At the end away from the motor, a ball screw's 10 mm journal turns in a 26 by 8 mm ball bearing, and this part carries that bearing on the machine's frame, with its axis 25 mm up. Measured from the face toward the carriage, the bearing lies from 6 to 14 mm, the 16 mm screw track ends at 6 mm and the shaft ends at 17 mm; the bearing is held on the shaft and must be able to move 0.1 mm along the axis as the screw warms, so in normal use the part sees only small radial loads. There is no bumper: if a limit switch fails, the carriage's nut housing, 52 mm wide and 40 mm high about the axis, runs against the same face, and a 3 N m motor on the screw's 5 mm lead pushes with up to 3.8 kN along the axis. Two M6 bolts, 46 mm apart and 10 mm from the same face, or M5 screws parallel to the axis, 46 mm apart at axis height and 18 mm below, hold it under a table that passes 45 mm above the frame. Yearly need: 60,000.

Since the bearing has to slide, the bore has no shoulder: it is a plain 26 H7 hole right through, bored in one pass. The 20 mm length covers the shaft's end and leaves 6 mm of bore on each side of the bearing, far more than the 0.1 mm of movement.

I make it of C45, which expands like the bearing's ring, so the sliding fit stays the same when warm. It is forged with the bore sunk from both sides, then machined and blackened.

The body is 60 mm wide, to take bolts 46 mm apart, and 43 mm high, which clears the table by 2 mm and leaves 5 mm over the bore. Beside a 34 mm wide crown the shoulders drop to 32.5 mm, with counterbores for the M6 heads. The axial holes run through the upright ones, so a builder uses either set.

If the carriage runs into the block, two M6 bolts tightened to 9 kN each keep it from tipping: 3.8 kN at axis height gives 3.8 × 25 = 95 N m, against 2 × 9 × 9.7 = 175 N m about the far edge of the foot. Friction at 0.15 holds only 2.7 kN, so the block may slip by the 0.6 mm of play in the bolt holes, and must then be aligned again.

CAD program (CadQuery, mm):

```python
"""Floating housing. BF12. The 6000 bearing slides in a 26 H7 through bore.

The origin lies on the bore's axis, 25 mm above the frame, in the face toward the carriage; Z runs along the screw, away from the carriage, and Y is up.
"""

import cadquery as cq

EDGE = 0.5  # chamfers and lead-ins
SMALL_EDGE = 0.3
BLOCK_W, BLOCK_H, AXIS_H, SHOULDER_H, CROWN_W, BLOCK_CORNER = 60, 43, 25, 32.5, 34, 0.8
FLOATING_L = 20
FOOT_PITCH = 46
FOOT_HOLE_D = 6.6
FOOT_BORE_D = 10.8
FOOT_BORE_L = 1.5
AXIAL_HOLE_D, AXIAL_HOLE_DROP = 5.5, 18
FLOATING_BEARING_D = 26
AXIAL_HOLES = [(side * FOOT_PITCH / 2, y) for side in (-1, 1) for y in (0, -AXIAL_HOLE_DROP)]
FLOATING_ROWS = [FLOATING_L / 2]


def turned(outline):
    """A (radius, z) outline revolved about Z."""
    return cq.Workplane("XZ").polyline(outline).close().revolve(360, (0, 0, 0), (0, 1, 0))


def through_hole(d, length, edge):
    """A hole up from z = 0, chamfered at both mouths."""
    return turned([(0, 0), (d / 2 + edge, 0), (d / 2, edge), (d / 2, length - edge), (d / 2 + edge, length), (0, length)])


def block_outline():
    """Clockwise from the top, with its outer corners chamfered."""
    w, crown, top, shoulder, c = BLOCK_W / 2, CROWN_W / 2, BLOCK_H - AXIS_H, SHOULDER_H - AXIS_H, BLOCK_CORNER
    half = [(crown - c, top), (crown, top - c), (crown, shoulder), (w - c, shoulder), (w, shoulder - c), (w, c - AXIS_H), (w - c, -AXIS_H)]
    return half + [(-x, y) for x, y in reversed(half)]


length = FLOATING_L
rows = FLOATING_ROWS
bore = through_hole(FLOATING_BEARING_D, FLOATING_L, EDGE)

axial_hole = through_hole(AXIAL_HOLE_D, length, SMALL_EDGE)
block = (
    cq.Workplane("XY")
    .polyline(block_outline())
    .close()
    .extrude(length)
    .faces("|Z")
    .edges()
    .chamfer(SMALL_EDGE)
    .cut(bore)
    .copyWorkplane(cq.Workplane("ZX", origin=(0, SHOULDER_H - AXIS_H, 0)))
    .pushPoints([(z, side * FOOT_PITCH / 2) for side in (-1, 1) for z in rows])
    .cboreHole(FOOT_HOLE_D, FOOT_BORE_D, FOOT_BORE_L)  # for ISO 4762 M6
)
for x, y in AXIAL_HOLES:
    block = block.cut(axial_hole.translate((x, y, 0)))

result = block
```
